Please design the piece that keeps a floating pipe in the neck of a pool cleaner. The owner removes it by hand whenever the rubber part below is changed.

Zero is the flat end of the neck, a face from 33 to 37 mm in diameter. The pipe, 30 mm outside, stands out through it. It carries two ribs of 32.4 mm: the lower one's top is at -1.5, the upper one's underside at +2.7, with the pipe in mid position. The pipe must keep its float of 1.5 mm each way and then be stopped, with up to 40 N behind it.

Afterwards a washer is put over the place. Its room is 37.4 mm across and ends 3.7 mm above zero, at a ceiling with a 34 mm hole for the pipe and its ribs. There is access from the side until then.

It sits in chlorinated water. 30,000 a year.

The ribs block the way from above, so the ring is open and goes on from the side. It wraps 220 degrees. Its mouth is 28.5 mm wide, so it springs about 0.8 mm a side over the 30 mm pipe. Acetal does that again and again, and needs no tool.

A tooth 1.2 mm thick reaches in to 30.3 mm between the ribs and leaves 1.5 mm on both sides. Above it the bore opens to 32.7 mm to clear the upper rib. At 40 N the tooth bears 0.6 MPa on about 63 mm².

Outside it is 37 mm, so the washer's 37.4 mm room lets it open by only 0.2 mm a side, and it cannot come off once covered. It is 3.5 mm high, 0.2 below the washer's ceiling. Its flat underside lies on one mould plate, which makes a simple open-and-shut mould.

CAD program (OpenSCAD, mm):

```openscad
// Compression ring. An open ring that lies on the neck's pilot, its tooth between the inner tube's ribs. The thrust washer goes over it and keeps it shut.

$fn = 180;

LEAD = 0.5;  // lead-in chamfers
PILOT_R = 18.5;
PIPE_R = 15;
PIPE_RIB = 1.2;

// the ring springs 0.8 a side over the tube
GRIP_H = 3.5;
GRIP_TOOTH = 1.2;
GRIP_WRAP = 220;
GRIP_PLAY = 0.15;

tooth = PIPE_R + GRIP_PLAY;
bore = PIPE_R + PIPE_RIB + GRIP_PLAY;

module ring() {
    rotate([0, 0, -GRIP_WRAP / 2])
        rotate_extrude(angle = GRIP_WRAP)
            polygon([
                [tooth, 0],
                [PILOT_R, 0],
                [PILOT_R - 0.05, GRIP_H - LEAD],
                [PILOT_R - LEAD, GRIP_H],
                [bore + 0.05, GRIP_H],
                [bore, GRIP_TOOTH],
                [tooth, GRIP_TOOTH]
            ]);
}

ring();
```
